This lid closes the hatchway of a small survey boat and comes off by hand for every battery or instrument job, 100 lids a year. Measured from the midpoint of the aft screws, in the deck's plane, M6 screws stand at x 0, y ±212 and x 468, y ±166; the raised land it seals on is 10 mm high, 466 mm wide at x −19 and 364 mm wide at x 497, and an 8 mm sponge strip glued under the lid is to be squeezed to 5 on it, outside the screws. A 3 mm stiffening ring is bonded beneath the lid and lands on posts that end 12 mm above the deck; expect sun, spray, and 10 kPa from outside if the boat is dipped a metre deep.

The land and posts set the height: 10 mm of land plus 5 mm of squeezed sponge puts the lid's underside at 15 mm, and the 3 mm ring then meets the posts at 12. With a 3 mm wall the flat rim's top lies at 18 mm.

Vacuum-formed PC-ABS suits 100 a year: one plug, then trimming and drilling. Bare, it yellows and turns brittle in the sun, so the outside is painted. The sides carry 5° of draft and turn down to 3.5 mm above the deck, so they shield the seal from spray without touching the paint. A margin 48 mm wide, some 40 of it flat, takes strip, ring and screws. Inside it the panel ramps up 18 mm to a raised crown, which stiffens a span that would drum if flat. The four screw holes are 6.6 mm and lie inside the seal, so each screw needs its own sealing ring. The one-metre dip still has to be tested on this thin skin.

CAD program (build123d, mm):

```python
"""Hatch. x runs forward, and z up from the deck's plane; the midpoint of the aft screws lies at x 446."""

import math
from typing import NamedTuple
from build123d import *

SUB = Mode.SUBTRACT
SIDES = (-1, 1)  # starboard, port
PITCH = {2: 0.4, 3: 0.5, 4: 0.7, 5: 0.8, 6: 1, 8: 1.25, 16: 1.5, 20: 1.5, 26: 1.5}
CLEAR = {3: 3.4, 4: 4.5, 5: 5.5, 6: 6.6, 8: 8.4, 16: 16.5, 20: 20.5}


def tan(degrees):
    return math.tan(math.radians(degrees))


HATCH_WALL = 3
HATCH_PLAN = ((408, 254, 38), (962, 199, 38))
HATCH_GAP, HATCH_HIGH, HATCH_CROWN, HATCH_MARGIN, HATCH_RAMP, HATCH_DRAFT = 3.5, 18, 18, 48, 34, 5
HATCH_SCREWS = [(x, side * y) for x, y in ((446, 212), (914, 166)) for side in SIDES]


class Drilled(NamedTuple):
    """A hole that goes in along -z of its place. With thread it is tapped that deep, and d is the thread's size; sink is a countersink's diameter."""
    place: Location
    d: float
    depth: float
    thread: float = 0
    sink: float = 0


def drill(holes):
    """Cuts these holes in the piece that is being built."""
    tools = []
    for place, d, depth, thread, sink in holes:
        core = d - PITCH[d] if thread else d
        steps = [(d / 2, -thread), (core / 2, -thread)] if 0 < thread < depth else []
        mouth = [(sink / 2, 2), (sink / 2, 0), (d / 2, (d - sink) / 2)] if sink else [(d / 2, 2)]
        tools.append(place * turned([(0, 2), *mouth, *steps, (core / 2 if steps else d / 2, -depth), (0, -depth)]))
    add(tools, mode=SUB)


def turned(profile):
    """The solid of revolution about z with these corners (radius, z)."""
    return Solid.revolve(Face(Wire.make_polygon([(r, 0, z) for r, z in profile])), 360, Axis.Z)


def outline(plan, out=0):
    """The symmetric plan with these port corners (x, y, radius), grown by out."""
    corners = [*plan, *((x, -y, r) for x, y, r in reversed(plan))][::-1]
    with BuildSketch(mode=Mode.PRIVATE) as sketch:
        with BuildLine():
            FilletPolyline([c[:2] for c in corners], radius=[c[2] for c in corners], close=True)
        make_face()
        if out:
            offset(amount=out)
    return sketch.sketch


def hatch_body(wall=0, foot=HATCH_GAP):
    panel = [(x + way * HATCH_MARGIN, y - HATCH_MARGIN, 70) for (x, y, _), way in zip(HATCH_PLAN, (1, -1))]
    with BuildPart(mode=Mode.PRIVATE) as part:
        with BuildSketch(Plane.XY.offset(HATCH_HIGH - wall)):
            add(outline(HATCH_PLAN, -1.5 - wall * tan(45 - HATCH_DRAFT / 2)))
        extrude(amount=foot - HATCH_HIGH + wall, taper=-HATCH_DRAFT)
        fillet(part.faces().sort_by(Axis.Z)[-1].edges(), 6.5 - wall)
        for z, out in ((HATCH_HIGH, 0), (HATCH_HIGH + HATCH_CROWN, -HATCH_RAMP)):
            with BuildSketch(Plane.XY.offset(z - wall)):
                add(outline(panel, out - wall * tan(math.degrees(math.atan(HATCH_CROWN / HATCH_RAMP)) / 2)))
        loft(ruled=True)
    return part.part


def hatch_holes():
    return [Drilled(Pos(x, y, HATCH_HIGH), CLEAR[6], 6) for x, y in HATCH_SCREWS]


with BuildPart() as hatch:
    add(hatch_body())
    add(hatch_body(HATCH_WALL), mode=SUB)
    drill(hatch_holes())

result = hatch.part
```
